- Seat for a precision table: nine of these carry the table, with the gantry on it, on three frame bearers.
- Below: a bearer of rectangular tube, 60 mm wide with about 50 mm flat on top. The pad is welded to it.
- Above: the table's underside, with two M8 threads 100 mm apart, square to the bearer and centred on it. A steel sheet of 0.8 mm, with holes for the screws, is sealed under the table, and the pad bears on this. The screws come from below and must pass beside the bearer.
- Frame rails nearby stand 8.3 mm above the bearer's top. The table must clear them by at least 1 mm.
- Welding leaves the bearers uneven; the nine seats must end in one plane.
- Load: 1.3 kN a pad if only three carry. 540 a year.

The screws stand 50 mm from the bearer's middle and its side is at 30, so the pad lies across the bearer and overhangs it. At 130 x 40 mm it leaves 10.5 mm of metal between each 9 mm hole and the end, and an M8 head clears the tube's side by 13.5 mm.

It is laser-cut from 12 mm S235, which welds to the bearer. Once all nine are on the frame they are milled and ground in one plane, down to a nominal 9.5 mm. That needs no shims and leaves the table, with its sheet, 1.2 mm above the rails. Welded bearers 1.4 m long can lie 1 to 2 mm out. A 10 mm plate would give only 0.5 mm to take off, and the low pads would stay unground; 12 mm gives 2.5 mm, so a pad that lies 2 mm low still loses 0.5 mm. One that lies 2 mm high ends 7.5 mm thick.

Half the load on one screw, 25 mm out from the flat, gives 650 x 25 / (40 x 9.5² / 6) = 27 MPa, and 43 MPa in a pad of 7.5 mm. The corners are rounded to 5 mm.

CAD program (CadQuery, mm):

```python
"""Table pad."""

import cadquery as cq

PAD_W = 40
PAD_L = 130
PAD_T = 9.5  # finished; cut from 12 mm plate, then milled and ground on the frame
GRID = 100
CLEARANCE = {2: 2.4, 2.5: 2.9, 3: 3.4, 4: 4.5, 5: 5.5, 6: 6.6, 8: 9, 10: 11}

pad = (
    cq.Workplane("XY")
    .rect(PAD_W, PAD_L)
    .extrude(PAD_T)
    .edges("|Z")
    .fillet(5)
    .faces(">Z")
    .workplane(origin=(0, 0, PAD_T))
    .pushPoints([(0, -GRID / 2), (0, GRID / 2)])
    .hole(CLEARANCE[8])
)

result = pad
```
